The top tier of a servo case covers the gears, carries the output's upper bearing, and stops its 8.2 mm sector gear (z 11 to 14.9) at ±70°. With x, y from the case's middle and z from the servo's bottom, it meets the 23.2×10 mm middle tier at z 10, that tier's 21.78×8.58 mm spigot (notched round the screws; it lines up both tiers' pin holes) inside its walls up to z 10.8, M1 screws at (±10.5, ±3.9) up to z 12.6, a frame at z 15.1 with 2 mm holes on 28.6×6 mm or 27 mm apart, and at (6.4, 0) a 7×2 mm bearing up to z 19.35 and 6 mm shaft above it. Pins of 0.6, 0.6, 1 and 1.5 mm at (-7.78, 2.07), (-8.23, -0.90), (-4.11, -0.61) and (0.85, 0) end at z 19.4, 20.6, 21.2 and 19 over gears ending at z 17, 18.85, 18.75 and 17.05, the last with a 3.3 mm recess 0.8 deep, pressing 127 N, the bearing 158 N; 30,000 yearly, axes within 0.04 mm (our moulds: 0.1).

The pins end at different heights, so only the motor's end rises to z 23, as a hump, and the deck over the output stays at z 20. I mould it in glass-filled nylon with 0.7 mm walls beside the wheels, and drill the blind pin holes from the bearing seat to hold their positions.

The most loaded pin has little height above its gear. Its boss reaches down into the gear's recess, which gives about 2.15 mm of grip and 127 / (1.5 x 2.15) = 39 MPa. A boss that stopped above the gear would grip 1.35 mm and see 63 MPa.

The bearing presses up against a shoulder under the deck, in a block that ties into the side walls. A rib 22 degrees wide meets the sector's ends, and the end wall is thickened behind it. The tabs are 1.2 mm thick, with two holes and a forked slot at each end for both frames. The case screws form their threads in 0.85 mm pilot holes.

CAD program (CadQuery, mm):

```python
"""Top case."""

import math
import cadquery as cq

LENGTH, WIDTH = 23.2, 10
DECK_Z, HUMP_Z = 20, 23
UPPER_SEAM_Z = 10
SEAM_BREAK = 0.1
CORNER_R, EDGE_R = 0.5, 0.3
DRAFT = 0.5
NOSE_X, NOSE_WIDTH = -3.1, 3.8  # the hump's flanks run back from its nose at 45 degrees
TAB_SPAN, TAB_Z, TAB_THICK = 32.4, 15.1, 1.2
MOUNT_PITCH, MOUNT_D = (28.6, 6), 2  # four holes for the airframe's screws
FORK_PITCH, FORK_WIDTH = 27, 2
DIMPLE_D, DIMPLE_DEEP, PIP_D, PIP_HIGH = 1.6, 0.2, 0.6, 0.15  # round mark in the middle of the deck
WALL, GEAR_WALL = 0.8, 0.7  # the walls beside the wheels are thinner
INSIDE_R = 0.2
FLOOR_R = 0.15
SCREW_INSET, SCREW_BOSS_R = 1.1, 1.05
SCREW_PILOT_D = 0.85
SCREW_PILOT_DEEP = 3.3
GEAR_DECK_Z = 10.8
BLOCK_FRONT = 3.6  # width of the bearing blocks' fronts
LEAD_IN = 0.3
CLEAR = 0.2  # between what turns and the mouldings
OUTPUT = (6.4, 0)
DECK_HOLE_D = 6.2
STOP_RIB_ANGLE = 22
STOP_RIB_R = 3.5
BEARING_D, BEARING_WIDE, BEARING_Z = 7, 2, 17.35  # MR74
SEAT_PRESS = 0.02  # light, as the top case is pushed onto its ring
MOTOR = (-6.05, 0)
MOTOR_FACE_Z = 13.4
# Module, pinion, wheel, z, face
MESHES = (
    (0.15, 10, 26, 14.35, 0.55),
    (0.15, 9, 31, 16.1, 0.8),
    (0.15, 10, 45, 17.35, 1.4),
    (0.25, 10, 30, 15.1, 1.95),
    (0.3, 11, 26, 11, 3.9),
)
SHIFT = 0.35
FLOAT_OVER = 0.15
WELL = (3.3, 0.8)  # in the fourth wheel: the top case's boss reaches down into it, for a longer seat
# Diameter, length, foot z, pinion end z
SPINDLES = (
    (0.6, 6, MOTOR_FACE_Z, 17),
    (0.6, 6, 14.6, 18.85),
    (1, 7.8, MOTOR_FACE_Z, 15.05),
    (1.5, 10.5, 8.5, 10.95),
)
SECOND_PIN_ANGLE, THIRD_PIN_ANGLE = 184, 187  # where each stands, seen from the next
PIN_HEADROOM = 0.1
DRILL_POINT = 118
MITRE = math.tan(math.radians(45 / 2))
SCREW_GRID = (LENGTH - 2 * SCREW_INSET, WIDTH - 2 * SCREW_INSET)
CEILING_Z, HUMP_CEILING_Z = DECK_Z - WALL, HUMP_Z - WALL
UPPER_SEAT_R = (BEARING_D - SEAT_PRESS) / 2
CENTRES = [module * (pinion + wheel) / 2 for module, pinion, wheel, _, _ in MESHES]


def polar(radius, degrees, origin=(0, 0)):
    return (origin[0] + radius * math.cos(math.radians(degrees)), origin[1] + radius * math.sin(math.radians(degrees)))


def direction(a, b):
    return math.degrees(math.atan2(b[1] - a[1], b[0] - a[0]))


def level(z):
    return cq.Workplane("XY", origin=(0, 0, z))


def gear_axes():
    """Motor, four pins and output, each a centre distance from the next."""
    fourth = polar(CENTRES[4], 180, OUTPUT)
    third = polar(CENTRES[3], THIRD_PIN_ANGLE, fourth)
    second = polar(CENTRES[2], SECOND_PIN_ANGLE, third)
    across = math.dist(MOTOR, second)
    corner = math.degrees(math.acos((CENTRES[0] ** 2 + across**2 - CENTRES[1] ** 2) / (2 * CENTRES[0] * across)))
    return [MOTOR, polar(CENTRES[0], direction(MOTOR, second) - corner, MOTOR), second, third, fourth, OUTPUT]


def gear_ends(k):
    """Lower and upper end face of compound gear k."""
    z, face = MESHES[k][3:]
    end = SPINDLES[k][3]
    return (z, end) if end > z else (end, z + face)


def tip_radius(k):
    """Tip radius of the wheel in mesh k."""
    module, _, teeth, _, _ = MESHES[k]
    return module * (teeth / 2 + 1 - SHIFT)


def well_deep(k):
    return WELL[1] if k == 3 else 0


def boss_z(k):
    """Underside of the top case's boss over compound gear k."""
    return gear_ends(k)[1] + FLOAT_OVER - well_deep(k)


AXES = gear_axes()


def polygon_sketch(*points):
    return cq.Sketch().polygon([*points, points[0]])


def outline_sketch():
    return cq.Sketch().rect(LENGTH, WIDTH).vertices().fillet(CORNER_R).reset()


def room_outline(z, wall, play=0, corner=INSIDE_R):
    """The inside of the case: a rectangle less the four screw bosses."""
    end, side = LENGTH / 2 - wall - play, WIDTH / 2 - wall - play
    x, y = SCREW_GRID[0] / 2, SCREW_GRID[1] / 2
    boss = SCREW_BOSS_R + play
    half = math.sqrt(0.5)
    bulge = corner * (1 - half)
    # One quarter's arcs: end wall to boss, round the boss, boss to side wall
    quarter = [
        ((end, y - boss - corner), (end - bulge, y - boss - bulge), (end - corner, y - boss)),
        ((x, y - boss), (x - boss * half, y - boss * half), (x - boss, y)),
        ((x - boss, side - corner), (x - boss - bulge, side - bulge), (x - boss - corner, side)),
    ]
    arcs = []
    for sx, sy in ((1, 1), (-1, 1), (-1, -1), (1, -1)):
        for arc in quarter[:: sx * sy]:
            arcs.append([(sx * px, sy * py) for px, py in arc[:: sx * sy]])
    path = level(z).moveTo(*arcs[-1][2])
    for start, middle, finish in arcs:
        path = path.lineTo(*start).threePointArc(middle, finish)
    return path.close().val()


def hump_sketch():
    """The hump's plan."""
    back, side, half = -LENGTH / 2, WIDTH / 2, NOSE_WIDTH / 2
    shoulder = NOSE_X - (side - half)
    plan = polygon_sketch((back, -side), (shoulder, -side), (NOSE_X, -half), (NOSE_X, half), (shoulder, side), (back, side))
    return plan.vertices().fillet(CORNER_R).reset()


def block(x, front, z, top_z, sweep=1):
    """All that lies on the +x side of a front at x, whose wings are swept toward +x (1) or -x (-1) by 45 degrees."""
    half, wing_x, wing_y = front / 2, x + sweep * WIDTH / 2, (front + WIDTH) / 2
    points = [(x, half), (x, -half), (wing_x, -wing_y), (LENGTH, -wing_y), (LENGTH, wing_y), (wing_x, wing_y)]
    return level(z).polyline(points).close().extrude(top_z - z)


def draft_play(root_z, end_z):
    """What the mould's draft takes off each side between two levels."""
    return abs(end_z - root_z) * math.tan(math.radians(DRAFT))


def drafted(sketch, root_z, end_z):
    """The sketch extruded from root_z, narrowing by the mould's draft toward end_z."""
    return level(root_z).placeSketch(sketch).extrude(end_z - root_z, taper=DRAFT)


def cone(bottom_r, top_r, high, x, y, z):
    return cq.Workplane(obj=cq.Solid.makeCone(bottom_r, top_r, high, cq.Vector(x, y, z)))


def room(wall, mouth_z, floor_z):
    """The hollow of a case part, rounded at its floor."""
    play = draft_play(mouth_z, floor_z)
    mouth = room_outline(mouth_z, wall)
    floor = room_outline(floor_z, wall, play, INSIDE_R - play)
    hollow = cq.Workplane(obj=cq.Solid.makeLoft([mouth, floor], True))
    return hollow.faces(">Z").edges().fillet(FLOOR_R)


def pin_hole(d, deep, lead_in):
    """A drilled hole along +z, from its moulded lead-in to the drill's point."""
    point = d / 2 / math.tan(math.radians(DRILL_POINT / 2))
    profile = [(0, 0), (d / 2 + lead_in, 0), (d / 2, lead_in), (d / 2, deep), (0, deep + point)]
    return cq.Workplane("XZ").polyline(profile).close().revolve(360, (0, 0), (0, 1))


def gear_room():
    """The room under the top case, with its bearing block and pin bosses."""
    hollow = room(GEAR_WALL, UPPER_SEAM_Z, HUMP_CEILING_Z)
    # The deck's underside, up to the hump's nose
    hollow = hollow.cut(block(NOSE_X - WALL, NOSE_WIDTH - 2 * WALL * MITRE, CEILING_Z, HUMP_Z, -1))
    # Block round the upper bearing
    hollow = hollow.cut(block(OUTPUT[0] - BEARING_D / 2 - WALL, BLOCK_FRONT, BEARING_Z, CEILING_Z))
    # A boss over each gear; the first two are ribbed to the side walls, the fourth is tied to the block over its whole width
    for k, spindle in enumerate(SPINDLES):
        x, y = AXES[k + 1]
        r = spindle[0] / 2 + WALL
        end_z = gear_ends(k)[1] + FLOAT_OVER
        if k == 3:
            tie_x = x + CENTRES[4] - UPPER_SEAT_R - WALL / 2
            boss = (
                cq.Sketch()
                .segment((x, y - r), (tie_x, y - r))
                .segment((tie_x, y + r))
                .segment((x, y + r))
                .arc((x, y + r), (x - r, y), (x, y - r))
                .assemble()
            )
            hollow = hollow.cut(drafted(boss, HUMP_Z, end_z))
        else:
            hollow = hollow.cut(cone(r - draft_play(HUMP_Z, end_z), r, HUMP_Z - end_z, x, y, end_z))
        if k < 2:
            rib = cq.Sketch().push([(x, y + (1, -1)[k] * WIDTH / 4)]).rect(GEAR_WALL, WIDTH / 2).reset()
            hollow = hollow.cut(drafted(rib, HUMP_Z, end_z))
    hollow = hollow.cut(level(boss_z(3)).moveTo(*AXES[4]).circle(WELL[0] / 2 - CLEAR).extrude(WELL[1]))
    # The third wheel sweeps past the first and the fourth pin's boss
    low_z = MESHES[3][3]
    high = boss_z(1) - low_z
    inset = GEAR_WALL + FLOOR_R
    sweep = (
        level(low_z)
        .moveTo(*AXES[3])
        .circle(tip_radius(2) + CLEAR)
        .extrude(high)
        .cut(level(low_z).moveTo(*AXES[3]).circle(CENTRES[3] / 2).extrude(high))
        .intersect(level(low_z).rect(LENGTH - 2 * inset, WIDTH - 2 * inset).extrude(high))
    )
    return hollow.union(sweep)


def stop():
    """The stop rib, and the end wall thickened round the output gear to back it."""
    root_z, end_z = CEILING_Z - WALL, GEAR_DECK_Z + CLEAR
    reach = tip_radius(4) + CLEAR
    front = OUTPUT[0] + reach
    end, side = (LENGTH - GEAR_WALL) / 2, (WIDTH - GEAR_WALL) / 2
    # The rib, its inner face round the output
    rim = reach + GEAR_WALL / 2
    rib = polygon_sketch(OUTPUT, polar(rim, -STOP_RIB_ANGLE / 2, OUTPUT), polar(rim, STOP_RIB_ANGLE / 2, OUTPUT))
    bore = cone(STOP_RIB_R + draft_play(root_z, end_z), STOP_RIB_R, root_z - end_z, *OUTPUT, end_z)
    body = drafted(rib, root_z, end_z).cut(bore)
    # The end wall and its two wings at 45 degrees
    body = body.union(drafted(polygon_sketch((front, -side), (end, -side), (end, side), (front, side)), root_z, end_z))
    slant = front + reach * MITRE  # x + |y| along the wings
    for s in (1, -1):
        wing = polygon_sketch((slant - side, s * side), (end, s * side), (end, s * (slant - end)))
        body = body.union(drafted(wing, root_z, end_z))
    return body


def make_top_case():
    tab_top = TAB_Z + TAB_THICK
    hump = drafted(hump_sketch(), tab_top, HUMP_Z).faces(">Z").edges().fillet(EDGE_R)
    # Body above and below the tabs
    case = drafted(outline_sketch(), tab_top, DECK_Z).faces(">Z").edges().fillet(EDGE_R)
    case = case.union(hump)
    lower = drafted(outline_sketch(), TAB_Z, UPPER_SEAM_Z).faces("<Z").edges().chamfer(SEAM_BREAK)
    case = case.union(lower)
    # Forked mounting tabs
    forks = (
        level(TAB_Z)
        .rarray(TAB_SPAN, 1, 2, 1)
        .slot2D(TAB_SPAN - FORK_PITCH + FORK_WIDTH, FORK_WIDTH)
        .extrude(TAB_THICK)
    )
    tabs = (
        level(TAB_Z)
        .rect(TAB_SPAN, WIDTH)
        .extrude(TAB_THICK)
        .cut(forks)
        .edges("|Z")
        .edges("<X or >X")
        .fillet(CORNER_R)
        .cut(level(TAB_Z).rarray(*MOUNT_PITCH, 2, 2).circle(MOUNT_D / 2).extrude(TAB_THICK))
    )
    case = case.union(tabs)
    case = case.cut(gear_room())
    # Upper bearing seat and the hole for the spline
    case = case.cut(level(BEARING_Z).moveTo(*OUTPUT).circle(UPPER_SEAT_R).extrude(BEARING_WIDE))
    case = case.cut(cone(UPPER_SEAT_R + LEAD_IN, UPPER_SEAT_R, LEAD_IN, *OUTPUT, BEARING_Z))
    case = case.cut(level(BEARING_Z).moveTo(*OUTPUT).circle(DECK_HOLE_D / 2).extrude(HUMP_Z - BEARING_Z))
    case = case.union(stop())
    # Blind holes for the pins' upper ends
    for k, (d, length, foot_z, _) in enumerate(SPINDLES):
        hole = pin_hole(d, foot_z + length + PIN_HEADROOM - boss_z(k), LEAD_IN)
        case = case.cut(hole.translate((*AXES[k + 1], boss_z(k))))
    # Pilot holes for the case screws
    case = case.cut(level(UPPER_SEAM_Z).rarray(*SCREW_GRID, 2, 2).circle(SCREW_PILOT_D / 2).extrude(SCREW_PILOT_DEEP))
    # Round mark
    mark_z = DECK_Z - DIMPLE_DEEP
    case = case.cut(cone(DIMPLE_D / 2 - DIMPLE_DEEP, DIMPLE_D / 2, DIMPLE_DEEP, 0, 0, mark_z))
    return case.union(level(mark_z).circle(PIP_D / 2).extrude(PIP_HIGH))


result = make_top_case()
```
